- Traps the loose edge of the glass-fibre bandage that holds a servo motor's magnets, so that it can't fray or lift at 6,000 rpm.
- Datum: end of the rotor's core, outward; shaft axis.
- End plate: Ø49.4, 3 thick, square-edged.
- Bandage: Ø51.0 outside at the core, narrows to Ø50.0 at 1 from it, then lies on the plate's rim and ends 2 from the core.
- Resin is wet when the ring goes on and cures with it in place.
- The rotor passes through a Ø52 stator bore.
- The plate's face must stay open up to R22 for balancing drills.
- It sits next to the magnets. 40,000 a year.

The piece is a shallow cup without a bottom: a skirt round the bandage and a narrow flange over the plate. Stainless 304, 0.5 mm thick, draws well to this shape and hardly disturbs the magnets' field.

A drawn skirt is not accurate enough for a shrink fit, so it isn't asked to grip. Its inside is 50.1 mm, which leaves 0.05 mm all round for resin. The outside is 51.1 mm, 0.45 mm clear of the stator bore per side.

The ring is 2.75 mm high. The 1 mm inner bend rests on the plate's edge and holds the flange 0.25 mm off the face. The skirt then reaches to 1 mm from the core and covers the last millimetre of the bandage.

The bottom is pierced out to 45 mm, so a drill working up to R22 has 0.5 mm to spare.

The part in FreeCAD (millimetres):

```python
"""Bandage ring. A drawn ring that traps the bandage's edge; its flange's outer face lies on z = 0, 3.75 out from the core's end, and Z points toward the core."""

import math
import FreeCAD as App
import Part
from FreeCAD import Vector

BANDAGE_T = 0.3
PLATE_D = 49.4
RING_BORE, RING_T, RING_H, RING_BEND_R, RING_PLAY = 45, 0.5, 2.75, 1, 0.1  # a drawn ring holds no shrink fit, so it is potted with the bandage


def bend(centre, radius):
    """A quarter arc in XZ about centre, from straight below it to straight out from it."""
    d = radius * math.sqrt(0.5)
    return Part.Arc(centre + Vector(0, 0, -radius), centre + Vector(d, 0, -d), centre + Vector(radius, 0, 0))


RING_SKIRT_R = (PLATE_D + RING_PLAY) / 2 + BANDAGE_T

# Half section in XZ; both bends share one centre
bend_centre = Vector(RING_SKIRT_R - RING_BEND_R, 0, RING_T + RING_BEND_R)
outer_bend = bend(bend_centre, RING_BEND_R + RING_T)
inner_bend = bend(bend_centre, RING_BEND_R)

bore_bottom = Vector(RING_BORE / 2, 0, 0)
bore_top = Vector(RING_BORE / 2, 0, RING_T)
rim_outer = Vector(RING_SKIRT_R + RING_T, 0, RING_H)
rim_inner = Vector(RING_SKIRT_R, 0, RING_H)

profile = Part.Wire([
    Part.LineSegment(bore_bottom, outer_bend.StartPoint).toShape(),
    outer_bend.toShape(),
    Part.LineSegment(outer_bend.EndPoint, rim_outer).toShape(),
    Part.LineSegment(rim_outer, rim_inner).toShape(),
    Part.LineSegment(rim_inner, inner_bend.EndPoint).toShape(),
    inner_bend.toShape(),
    Part.LineSegment(inner_bend.StartPoint, bore_top).toShape(),
    Part.LineSegment(bore_top, bore_bottom).toShape(),
])

ring = Part.Face(profile).revolve(Vector(0, 0, 0), Vector(0, 0, 1), 360)

result = ring
Part.show(result)
```
